A rubber bellows seals the gap between a mower's chassis and its height-adjustable cutter motor. This part clamps the bellows' upper flange to the chassis from below, all the way round.
Datum: the chassis's flat underside, on the cutter's axis; depths downward, mm.
- Flange: 1.2 thick, out to radius 61.6. At radius 60.5 it carries a bead 2.2 wide and, free, 1.8 above the flange; the chassis has a groove 1.2 deep for it.
- Bellows: its folds reach radius 55.4 and move up and down.
- Blind bosses for six 2.9 × 9.5 screws, evenly spaced on radius 68.
- The cutter's guard rises to a depth of 21.5.
- It must stay watertight under hose jets, in wet clippings and fertiliser.
- 20,000 a year.

The seal is only as good as the clamp midway between two screws, which stand 68 mm apart. A flat ring would bow there, so this one has a lip at its inner edge, 7 mm deep and about 2 thick. It ends at a depth of 10, well above the raised guard.

The outer part, from radius 62 to 72, is 3 mm thick and seats hard on the chassis. Inside it a step of 1.2 mm takes the flange. The screws therefore can't crush the rubber: the step sets the squeeze, and the bead gives up 0.6 of its 3.0 mm height with the flange, or 20 per cent.

The inner radius of 56.5 leaves 1 mm to the moving folds. Glass-filled PP is stiff and indifferent to fertiliser, and the ring moulds in a straight pull.

CAD program (FreeCAD, mm):

```python
"""Boot ring, about the cutter's axis. z runs up from the ground; the chassis's flat underside lies at TUB_HIGH."""

import math
import FreeCAD as App
import Part
from FreeCAD import Vector

WALL = 3.0
SMALL_CLEAR = 3.3
TUB_HIGH = 104
WELL_R = 57
BOOT_FLANGE, BOOT_BEAD, BOOT_SCREW_R, RING_R = 1.2, (60.5, 2.2, 1.2, 0.6), 68, 72  # the bead: radius, width, depth of its groove, squeeze


def polar(r, degrees):
    return r * math.cos(math.radians(degrees)), r * math.sin(math.radians(degrees))


def bore(x, y, z0, z1, d):
    return Part.makeCylinder(d / 2, z1 - z0, Vector(x, y, z0))


def turned(profile):
    """A profile of (r, z) revolved about an upright axis."""
    points = [Vector(r, 0, z) for r, z in profile]
    face = Part.Face(Part.makePolygon(points + points[:1]))
    return face.revolve(Vector(0, 0, 0), Vector(0, 0, 1), 360)


BOOT_SCREWS = [polar(BOOT_SCREW_R, a) for a in range(0, 360, 60)]


def make_boot_ring():
    """Its lip keeps it stiff between the screws."""
    inner, low, seat, step = WELL_R - 0.5, TUB_HIGH - WALL, TUB_HIGH - BOOT_FLANGE, BOOT_BEAD[0] + BOOT_BEAD[1] / 2 + 0.4
    clamp = turned([(inner + 0.2, low - 7), (inner + 2.2, low - 7), (inner + 2.4, low), (RING_R, low), (RING_R, TUB_HIGH), (step, TUB_HIGH), (step, seat), (inner, seat)])
    return clamp.cut([bore(x, y, low - 1, TUB_HIGH + 1, SMALL_CLEAR) for x, y in BOOT_SCREWS])


result = make_boot_ring()
Part.show(result)
```
